Two of the grippers on each frame report that their piston is drawn. A bought magnetic sensor does it, a cylinder 4 mm in diameter and 22 mm long, which is wedged in place by its own small grub screw. It needs a holder on the gripper's round aluminium cylinder.

The cylinder is 30 mm in diameter and 44 mm high. The piston's magnet stops 15 mm above its foot, and the sensor's middle belongs there, as near the cylinder as you can bring it. Its lead leaves downward. An M2 hole, tapped 4.8 mm deep, is ready in the cylinder's side at 40 mm. Nothing may stand above the cylinder's top, because the moulding comes down to it.

The switching point is set on the machine, so the sensor must slide a few millimetres. 600 a year.

A sensor that slides and is then wedged suits a C-shaped slot: 4.1 mm wide inside with a 3 mm mouth, so the 4 mm sensor can't fall out, and its grub screw presses it against the lips. The slot and the saddle of 15 mm radius that fits the cylinder both run lengthwise, so the holder is sawn from a 6063-T6 extrusion.

The slot's centre is 18.2 mm from the cylinder's axis. Only 1.15 mm of aluminium lies between slot and cylinder, which keeps the sensor close to the magnet.

The holder is 38 mm long and sits from 5 to 43 mm, below the cylinder's top. The sensor takes the lower part, with its lead at the open end. The M2 screw is at the upper end, clear of it. A 4.2 mm counterbore sinks its head to the slot's floor, so a 5 mm screw reaches the tapped hole. One screw is enough, since the saddle keeps the holder from turning.

The model, in FreeCAD:

```python
"""Sensor holder. The z axis is the cylinder's; z = 0 is the holder's foot, 5 mm above the cylinder's foot."""

import math

import FreeCAD as App
import Part
from FreeCAD import Vector

CLEAR = {2: 2.4, 3: 3.4, 4: 4.5, 5: 5.5}
BODY_D = 30
C_BORE = 4.1
C_MOUTH = 3
HOLDER_W = 9
HOLDER_OUT = 20.5
HOLDER_L = 38
HOLDER_SLOT_X = 18.2
HOLDER_SCREW_Z = 35
HOLDER_BORE = 4.2


def holder_section():
    r = 1.5
    k = r * (1 - math.sqrt(0.5))
    w = HOLDER_W / 2
    m = C_MOUTH / 2
    x_in = math.sqrt((BODY_D / 2) ** 2 - w ** 2)
    x_mouth = HOLDER_SLOT_X + math.sqrt((C_BORE / 2) ** 2 - m ** 2)

    def line(x1, y1, x2, y2):
        return Part.LineSegment(Vector(x1, y1, 0), Vector(x2, y2, 0)).toShape()

    def arc(x1, y1, x2, y2, x3, y3):
        return Part.Arc(Vector(x1, y1, 0), Vector(x2, y2, 0), Vector(x3, y3, 0)).toShape()

    return Part.Face(Part.Wire([
        arc(x_in, w, BODY_D / 2, 0, x_in, -w),
        line(x_in, -w, HOLDER_OUT - r, -w),
        arc(HOLDER_OUT - r, -w, HOLDER_OUT - k, -w + k, HOLDER_OUT, -w + r),
        line(HOLDER_OUT, -w + r, HOLDER_OUT, -m),
        line(HOLDER_OUT, -m, x_mouth, -m),
        arc(x_mouth, -m, HOLDER_SLOT_X - C_BORE / 2, 0, x_mouth, m),
        line(x_mouth, m, HOLDER_OUT, m),
        line(HOLDER_OUT, m, HOLDER_OUT, w - r),
        arc(HOLDER_OUT, w - r, HOLDER_OUT - k, w - k, HOLDER_OUT - r, w),
        line(HOLDER_OUT - r, w, x_in, w),
    ]))


holder = holder_section().extrude(Vector(0, 0, HOLDER_L))

screw = Vector(HOLDER_OUT, 0, HOLDER_SCREW_Z)
inward = Vector(-1, 0, 0)
counterbore = Part.makeCylinder(HOLDER_BORE / 2, HOLDER_OUT - HOLDER_SLOT_X + C_BORE / 2, screw, inward)
hole = Part.makeCylinder(CLEAR[2] / 2, HOLDER_OUT, screw, inward)
holder = holder.cut(counterbore.fuse(hole)).removeSplitter()

result = holder
Part.show(result)
```
